This cover closes the top of a serving robot's round base, under a deck whose underside is 226 mm above the floor. Positions are from the floor and the robot's turning axis, with −y forward. It fits inside a skirt of 265.5 mm inner radius, whose top edge lies at z 107 before the cameras, 149 at the sides and up to 198 behind. A lidar 72 mm across hangs at (0, −180) down to z 185, and needs a free level view ahead and to both sides. Two depth cameras look out at (±70, −223, 123), turned 34 degrees outward and 11 up, each with an 80 × 20 mm face. Below, wheels of 165 mm diameter at x ±197 rise to z 176, with their axles then at y −5, and a battery housing reaches z 171 behind y −8. Posts of 26 mm pass at (±208, −108) and (±99, 80); sleeves round the front two end at z 163. Cables rise through a 110 × 26 mm deck slot at y −36. The deck has 4.5 mm holes at (±150, 0) and (±100, 165). Yearly need: 8,000.

Two heights settle the shape. The lidar wants a low floor in front, and the wheels and battery want headroom behind. The floor lies at z 166, 19 mm under the lidar, and rests on the sleeves of the front posts. Behind y −62 it steps up to a housing at z 217, whose underside clears the lifted wheels by 38 mm. They come nearest to the floor's rear edge, which they clear by 4 mm. The step's front corners are cut back, so the lidar sees a little farther round behind its sides.

At 8,000 a year one ABS moulding replaces several panels and their seams. Its walls are 3 mm thick, but only 2.1 mm at the step's cut-back corners. It is painted grey. Each camera gets a flat facet square to its view, set in a pocket. The two windows lie across the mould's pull, so each needs a slide.

The outer radius is 265.2 mm, which leaves 0.3 mm to the skirt. Four bosses rise to the deck's underside and take tapping screws from above. Post holes are 27 mm at the least, and the cable slot matches the deck's.

The model, in CadQuery:

```python
"""Base top. Grey: the floor of the lidar gap, the faceted fascia and the raised housing behind."""

import math
import cadquery as cq

Z = cq.Vector(0, 0, 1)
SIDES = (1, -1)
WALL = 3
DRAFT = 1
BOSS_D, PILOT_D = 8.6, 3.3  # for 4.2 tapping screws
POST_D = 26
POSTS = [(s * x, y) for x, y in ((208, -108), (99, 80)) for s in SIDES]
DECK_Z = 226
LOOM_Y, LOOM_SLOT = -36, (110, 26)  # the looms' way through the base top and the deck
LIDAR_Y = -180
HOUSING_SCREWS = [(s * x, y) for x, y in ((150, 0), (100, 165)) for s in SIDES]
SKIRT_R = 268.5
BASE_TOP_Z, HOUSING_Z, HOUSING_Y, BASE_SPRUE_Y = 166, 217, -62, 10
POCKET_TURN, POCKET_LEAN, POCKET_FLOOR_Z, BEVEL_Z, BEVEL_LEAN, NOSE_R, PANEL_INSET = 34, 11, 106, 154, 20, 34, 3
WINDOW_AT, WINDOW_SIZE = cq.Vector(70, -223, 123), (80, 20)


def tan(degrees):
    return math.tan(math.radians(degrees))


def peg(point, way, d, length, draft=DRAFT):
    """A cone that is d across at the point and narrows along the way."""
    return cq.Solid.makeCone(d / 2, d / 2 - length * tan(draft), length, cq.Vector(*point), way)


def block(xs, ys, zs):
    size = [b - a for a, b in (xs, ys, zs)]
    return cq.Workplane("XY", origin=(xs[0], ys[0], zs[0])).box(*size, centered=False)


def slot(w, h):
    return cq.Workplane("XY").slot2D(w, h).val()


def drafted(shape, z0, z1, draft=DRAFT, plane=cq.Plane.named("XY")):
    """shape(inset) at z0, narrowing to z1."""
    ends = [shape(i).moved(plane.location * cq.Location(cq.Vector(0, 0, z)))
            for z, i in ((z0, 0), (z1, abs(z1 - z0) * tan(draft)))]
    return cq.Workplane(obj=cq.Solid.makeLoft(ends, True))


def turned(points):
    """The polygon (radius, z), turned about z."""
    return cq.Workplane("XZ").polyline(points).close().revolve(360, (0, 0, 0), (0, 1, 0))


def keep(solid, point, normal):
    """What lies on the side of the plane that the normal points to."""
    side = cq.Workplane(cq.Plane(point, normal.cross(Z), normal)).rect(2000, 2000).extrude(1000)
    return solid.intersect(side)


POCKET_WAY = cq.Vector(math.sin(math.radians(POCKET_TURN)), -math.cos(math.radians(POCKET_TURN)), 0)
WINDOW_WAY = (POCKET_WAY + Z * tan(POCKET_LEAN)).normalized()
POCKET_CORNER = cq.Vector(116, -196, POCKET_FLOOR_Z + 2)


def pocket_walls(bevelled):
    """A point and the normal of the window face and of the end facet, or of the bevels along their tops."""
    walls = [(WINDOW_AT, WINDOW_WAY), (POCKET_CORNER, cq.Vector(-0.52, -0.75, 0.41).normalized())]
    if not bevelled:
        return walls
    bevels = []
    for p, n in walls:
        up = n.cross(Z).cross(n)
        bevels.append((p + up * ((BEVEL_Z - p.z) / up.z), (n + up.normalized() * tan(BEVEL_LEAN)).normalized()))
    return bevels


def camera_pocket(grow, bevelled):
    """The faceted pocket on the left: window face, end facet and floor."""
    pocket = block((-30, 260), (-330, -100), (80, 200))
    floor = (POCKET_CORNER + Z * (30 if bevelled else 0), (Z + POCKET_WAY * 0.12).normalized())
    for point, normal in (*pocket_walls(bevelled), floor):
        pocket = keep(pocket, point - normal * grow, normal)
    corner = cq.Vertex.makeVertex(*POCKET_CORNER.toTuple())
    edges = sorted(pocket.edges().vals(), key=lambda edge: edge.distance(corner))[:3]
    return pocket.newObject(edges).fillet(5 + grow)


def nose_blend(grow, bevelled):
    """What is rounded off where the two pockets meet."""
    point, normal = pocket_walls(bevelled)[0]
    point = point - normal * grow
    wedge = block((-90, 90), (-400, -150), (90, 190))
    for s in SIDES:
        wedge = keep(wedge, cq.Vector(s * point.x, point.y, point.z), cq.Vector(-s * normal.x, -normal.y, -normal.z))
    ridge = cq.selectors.BoxSelector((-1, -500, 0), (1, 0, 300), boundingbox=True)
    wedge = wedge.edges(ridge).fillet(NOSE_R - grow)
    return block((-22, 22), (-300, -220), (POCKET_FLOOR_Z + 7 + (30 if bevelled else 0), 170)).cut(wedge)


def base_top_body(t):
    r = SKIRT_R - WALL - 0.3 - t
    low = turned([(0, 90 - t), (r, 90 - t), (r - 0.6, 151 - 0.3 * t), (r - 8, BASE_TOP_Z - t), (0, BASE_TOP_Z - t)])
    low = low.faces(">Z").edges("%CIRCLE").fillet(5 - t)
    high = turned([(0, 140), (r - 0.8, 140), (r - 1.4, 199 - 0.3 * t), (r - 15, HOUSING_Z - t), (0, HOUSING_Z - t)])

    def plan(i):
        wire = cq.Wire.makePolygon(
            [cq.Vector(x, y, 0) for x, y in (
                (-300, 300), (-300, 12 + t + i), (-226, HOUSING_Y + t + i),
                (226, HOUSING_Y + t + i), (300, 12 + t + i), (300, 300))],
            close=True,
        )
        return wire.fillet2D(30, [v for v in wire.Vertices() if abs(v.X) < 230])

    body = low.union(high.intersect(drafted(plan, 150, 220, 8)))
    for bevelled in (False, True):
        pocket = camera_pocket(t, bevelled)
        body = body.cut(pocket).cut(pocket.mirror("YZ")).cut(nose_blend(t, bevelled))
    return body


def window_plug():
    w, h = WINDOW_SIZE[0] * -POCKET_WAY.y, WINDOW_SIZE[1]
    plane = cq.Plane.named("XZ", (WINDOW_AT.x, 0, WINDOW_AT.z))
    plug = drafted(lambda i: slot(w - 2 * i, h - 2 * i), 190, 420, -0.6, plane)
    return keep(plug, WINDOW_AT - WINDOW_WAY * (WALL + 1), WINDOW_WAY)


def panel_line(floor, inset):
    """The outline of the floor, drawn in by the inset."""
    edges = []
    for wire in floor.offset2D(-inset):
        for edge in wire.Edges():
            if edge.geomType() == "OFFSET":
                edge = cq.Edge.makeSpline([edge.positionAt(k / 8) for k in range(9)])
            edges.append(edge)
    return cq.Wire.assembleEdges(edges)


top = base_top_body(0)

# a groove 0.5 deep round the floor, which only looks like a seam
floor = top.faces("|Z").faces(cq.selectors.NearestToPointSelector((0, LIDAR_Y, BASE_TOP_Z))).val().outerWire()
outer, inner = (panel_line(floor, inset) for inset in (PANEL_INSET, PANEL_INSET + 1))
top = top.cut(cq.Workplane(obj=cq.Solid.extrudeLinear(outer, [inner], cq.Vector(0, 0, -0.5))))

top = top.cut(base_top_body(WALL))
top = top.cut(
    cq.Workplane("YZ")
    .polyline([(-300, 80), (-300, 95), (-190, 95), (-150, 138), (40, 138), (115, 186), (300, 186), (300, 80)])
    .close()
    .extrude(300, both=True)
)

for x, y in HOUSING_SCREWS:
    top = top.union(cq.Workplane(obj=peg((x, y, DECK_Z), -Z, BOSS_D, DECK_Z - HOUSING_Z + 1, -DRAFT)))
top = top.union(cq.Workplane(obj=peg((0, BASE_SPRUE_Y, DECK_Z), -Z, 5, DECK_Z - HOUSING_Z + 1, -DRAFT)))  # the sprue's post
for x, y in HOUSING_SCREWS:
    top = top.cut(cq.Workplane(obj=peg((x, y, DECK_Z), -Z, PILOT_D, 14, 0.6)))
for x, y in POSTS:
    top = top.cut(cq.Workplane(obj=peg((x, y, 160 if y < 0 else 212), Z, POST_D + 1, 8, -DRAFT)))

top = top.cut(
    drafted(lambda i: slot(LOOM_SLOT[0] - 2 * i, LOOM_SLOT[1] - 2 * i),
            HOUSING_Z + 1, HOUSING_Z - 4, DRAFT, cq.Plane.named("XY", (0, LOOM_Y, 0)))
)

plug = window_plug()
result = top.cut(plug).cut(plug.mirror("YZ"))
```
